A supply hose for a robot's tool makes a half turn round your piece, which rides on a sprung carriage and takes up the slack.

The hose is up to 17 mm thick. Its two strands run parallel, 252 mm apart between centres. The carriage's top is flat, with two M5 threads 14 deep on the line midway between the strands. The half turn's centre lies 10 mm behind the front thread and 90 mm ahead of the rear one. Fixed blocks pass 2 mm below the level of the carriage's top, and there is 90 mm of room above it. Ahead of the disc a clamp holds one strand and a guide the other, both with the hose's centre 4 mm above the level of the carriage's top. At the end of the carriage's travel the clamp starts 95 mm ahead of the half turn's centre, measured along the strands, and reaches 25 mm to each side of its strand's centre; the guide stays farther off.

The hose slides round continually, dry and dusty, with up to 70 N in each strand. It must neither climb off nor wear through. One per robot, 1,500 a year.

A turning pulley would need a bearing that stays clean. At 140 N in all, a fixed disc that the hose slides on is enough if it is slippery, so the material is acetal.

The disc is turned, 270 mm across and 24 thick. A groove 18 mm wide takes the 17 mm hose. Its floor is 234 mm across, so the hose's centre runs on about 252 mm and the strands leave straight as seen from above. The groove is 18 mm deep, more than the hose is thick, so a slack hose stays in. Flanges of 3 mm remain on each side.

The groove's middle lies 12 mm above the carriage, 8 mm higher than the clamp and the guide hold the strands, so the hose slides over the edge of the lower flange as it leaves. A sharp edge there would chafe the hose, so both edges of the groove's mouth have a radius of 2 mm.

The underside is flat and lies on the carriage, so it clears the fixed blocks by the same 2 mm. At the end of the travel the clamp's nearest corner is 139 mm from the half turn's centre, 4 mm clear of the rim. Two 5.5 mm holes, 90 mm to one side of the centre and 10 to the other, match the threads and keep the disc from turning.

The part in FreeCAD (millimetres):

```python
"""Deflector."""

import FreeCAD as App
import Part
from FreeCAD import Vector

LEAD = 0.5  # lead-in of turned edges
CLEARANCE = {3: 3.4, 4: 4.5, 5: 5.5, 6: 6.6, 8: 9, 10: 11, 12: 13.5, 16: 17.5}
HOSE_Y = (-38, 214)
DEFLECTOR = (270, 24)
DEFLECTOR_SCREWS = [(-90, 0), (10, 0)]
HOSE_GROOVE = 18

d, thick = DEFLECTOR
deflector = Part.makeCylinder(d / 2, thick)
deflector = deflector.makeChamfer(LEAD, [e for e in deflector.Edges if isinstance(e.Curve, Part.Circle)])

groove_d = HOSE_Y[1] - HOSE_Y[0] - HOSE_GROOVE
z0, z1 = (thick - HOSE_GROOVE) / 2, (thick + HOSE_GROOVE) / 2
groove = Part.makeCylinder(d / 2 + 1, z1 - z0, Vector(0, 0, z0))
groove = groove.cut(Part.makeCylinder(groove_d / 2, z1 - z0, Vector(0, 0, z0)))
deflector = deflector.cut(groove)

mouth = [
    e
    for e in deflector.Edges
    if isinstance(e.Curve, Part.Circle)
    and abs(e.Curve.Radius - d / 2) < 0.01
    and min(abs(e.CenterOfMass.z - z0), abs(e.CenterOfMass.z - z1)) < 0.01
]
deflector = deflector.makeFillet(2, mouth)  # the hose slides over the mouth's lower edge

for x, y in DEFLECTOR_SCREWS:
    deflector = deflector.cut(Part.makeCylinder(CLEARANCE[5] / 2, thick + 2, Vector(x, y, -1)))

result = deflector
Part.show(result)
```
